This body holds the piston, seals and valves of a paint pump at up to 207 bar, and hangs under a gearbox on four M6 bolts at the corners of a 48 mm square, passing 3.2 kN of piston force. Measured down from its top face on the piston's axis, it takes an M36 × 1.5 nut to 13 mm; a 32 mm seal stack standing on a floor at 85 mm; a 19 mm piston passing through that floor; a 24.8 mm spacer tube stopping at 108 mm; an O-ring sealing in a 31.4 mm bore at 115 mm; and an M34 × 1.5 inlet housing screwed in from below between 122 and 132 mm. To one side, a G1/4 outlet at 57 mm and a relief valve with an R1/4 taper stud at 83 mm enter a face 60 mm from the axis, and an M12 × 1 pressure sensor stands upright 44 mm from the axis on a face at 37 mm, all three sharing delivery pressure; we need 3,000 a year.

Every port lies square to the piston's axis or along it, so one extruded section in 6061-T6 can supply the side faces. It is a 54 mm square with four bolt lobes and a 34 mm wide port block on one side. The length is sawn off, and the lowest 36 mm are turned to a 50 mm neck.

At 207 bar the hoop stress is about 43 MPa at the 32 mm bore. It is highest at the 31.4 mm bore inside the neck: 20.7 × (25² + 15.7²) / (25² − 15.7²) = 48 MPa. Yield is about 275 MPa, which leaves room for the stress rise at the cross holes.

The block is cut away down to 37 mm for the sensor. From there one 5 mm drilling runs down through the outlet to the relief valve, so a single gallery joins all three. A 6 mm passage at 57 mm links it to the main bore.

The 6.6 mm bolt holes run through the lobes, outside the pressure wall. A further G1/4 port in the block's front takes a plug.

The model, in OpenSCAD:

```openscad
// Pump body.

$fn = 96;
eps = 0.01;

G14 = 13.157; // ISO 228 G1/4
TOWER_X = -44;
BODY_SIDE = 54;
BODY_L = 98;
BOLT_AT = 24;
LOBE_R = 6.5;
PUMP_BOLTS = [for (x = [-BOLT_AT, BOLT_AT], y = [-BOLT_AT, BOLT_AT]) [x, y]];
NECK_D = 50;
NECK_END = -134;
THROAT = 21;
BLOCK_X = -60;
BLOCK_W = 34;
BLOCK_TOP = -37;
OUTLET_Z = -57;
VALVE_Z = -83;
PLUG_X = -41;
PORT_DEPTH = 10;
PORT_DRILL = 11.8;
PORT_FLOOR = 14;
OUTLET_FLOOR = 27; // the outlet runs on past the plug's port, so the 6 mm passage to the main bore starts on a whole flat
BLOCK_HOLES = [for (x = [-55.5, -34.5], z = [-43, -93]) [x, z]];
BORE = 32;
NUT_D = 36;
INLET_D = 34;
LOWER_PACKING_Z = -85;
ACTUATOR_D = 12;
FILLET = 1.5;

// Rotations that point a bar along each way
X = [0, 90, 0];
Y = [-90, 0, 0];
DOWN = [180, 0, 0];

// The (diameter, z) line of the bore, with flared mouths
BODY_BORE = [
    [INLET_D + 1, NECK_END], [INLET_D, NECK_END + 0.5], [INLET_D, -122],
    [INLET_D + 0.4, -122], [INLET_D + 0.4, -119],
    [32.5, -119], [31.4, -117], [31.4, -108],
    [THROAT, -108], [THROAT, LOWER_PACKING_Z],
    [BORE, LOWER_PACKING_Z], [BORE, -18], [BORE + 1.5, -16],
    [NUT_D + 0.4, -16], [NUT_D + 0.4, -13],
    [NUT_D, -13], [NUT_D, -0.5], [NUT_D + 1, 0],
];

// Start, way, diameter of thread, depth of thread, tap drill, its depth
BODY_PORTS = [
    [[BLOCK_X, 0, OUTLET_Z], X, G14, PORT_DEPTH + 1.5, PORT_DRILL, OUTLET_FLOOR],
    [[BLOCK_X, 0, VALVE_Z], X, G14, PORT_DEPTH + 1.5, PORT_DRILL, PORT_FLOOR],
    [[PLUG_X, -BLOCK_W / 2, OUTLET_Z], Y, G14, PORT_DEPTH + 0.5, PORT_DRILL, PORT_FLOOR],
    [[TOWER_X, 0, BLOCK_TOP], DOWN, ACTUATOR_D, 9.5, ACTUATOR_D - 1, 11.5],
];

// Start, way, diameter, depth
BODY_PASSAGES = [
    [[BLOCK_X, 0, OUTLET_Z], X, 6, -BLOCK_X - 10],
    [[TOWER_X, 0, BLOCK_TOP], DOWN, 5, BLOCK_TOP - VALVE_Z + 2],
    [[BLOCK_X, 0, VALVE_Z], X, 5, TOWER_X - BLOCK_X],
    for (h = BLOCK_HOLES) [[h[0], -BLOCK_W / 2, h[1]], Y, 3, 3],
];

// A round hole, d across, that opens the face it starts on
module peg(start, way, d, length) {
    translate(start)
        rotate(way)
            translate([0, 0, -eps])
                cylinder(d = d, h = length + eps);
}

// The fillet where a lobe meets the square's +y side
module lobe_fillet() {
    y = BODY_SIDE / 2 + FILLET;
    x = BOLT_AT - sqrt(pow(LOBE_R + FILLET, 2) - pow(y - BOLT_AT, 2));
    difference() {
        polygon([[x, BOLT_AT], [BOLT_AT, BOLT_AT], [x, y]]);
        translate([x, y]) circle(r = FILLET);
    }
}

module block_outline() {
    hull() {
        for (y = [-1, 1])
            translate([BLOCK_X + FILLET, y * (BLOCK_W / 2 - FILLET)])
                circle(r = FILLET);
        translate([-1, -BLOCK_W / 2]) square([1, BLOCK_W]);
    }
}

// The body: a square with four bolt lobes and the port block
module body_outline() {
    difference() {
        union() {
            square(BODY_SIDE, center = true);
            for (p = PUMP_BOLTS) translate(p) circle(r = LOBE_R);
            block_outline();
            // The square's three sides without the port block
            for (a = [0, -90, 180])
                rotate(a) {
                    lobe_fillet();
                    mirror([1, 0]) lobe_fillet();
                }
        }
        for (p = PUMP_BOLTS) translate(p) circle(r = 3.3);
    }
}

module neck() {
    rotate_extrude()
        polygon([
            [0, NECK_END], [NECK_D / 2 - 1, NECK_END], [NECK_D / 2, NECK_END + 1],
            [NECK_D / 2, -BODY_L + eps], [0, -BODY_L + eps],
        ]);
}

// The port block stops short of the top
module above_block() {
    translate([BLOCK_X - 1, -20, BLOCK_TOP])
        cube([-BODY_SIDE / 2 - 3.5 - (BLOCK_X - 1), 40, -BLOCK_TOP + eps]);
}

module bore() {
    rotate_extrude()
        polygon([
            [0, NECK_END - eps],
            [BODY_BORE[0][0] / 2, NECK_END - eps],
            for (p = BODY_BORE) [p[0] / 2, p[1]],
            [BODY_BORE[len(BODY_BORE) - 1][0] / 2, eps],
            [0, eps],
        ]);
}

module pump_body() {
    difference() {
        union() {
            translate([0, 0, -BODY_L])
                linear_extrude(height = BODY_L) body_outline();
            neck();
        }
        above_block();
        bore();
        for (p = BODY_PORTS) {
            peg(p[0], p[1], p[2], p[3]);
            peg(p[0], p[1], p[4], p[5]);
        }
        for (p = BODY_PASSAGES) peg(p[0], p[1], p[2], p[3]);
    }
}

pump_body();
```
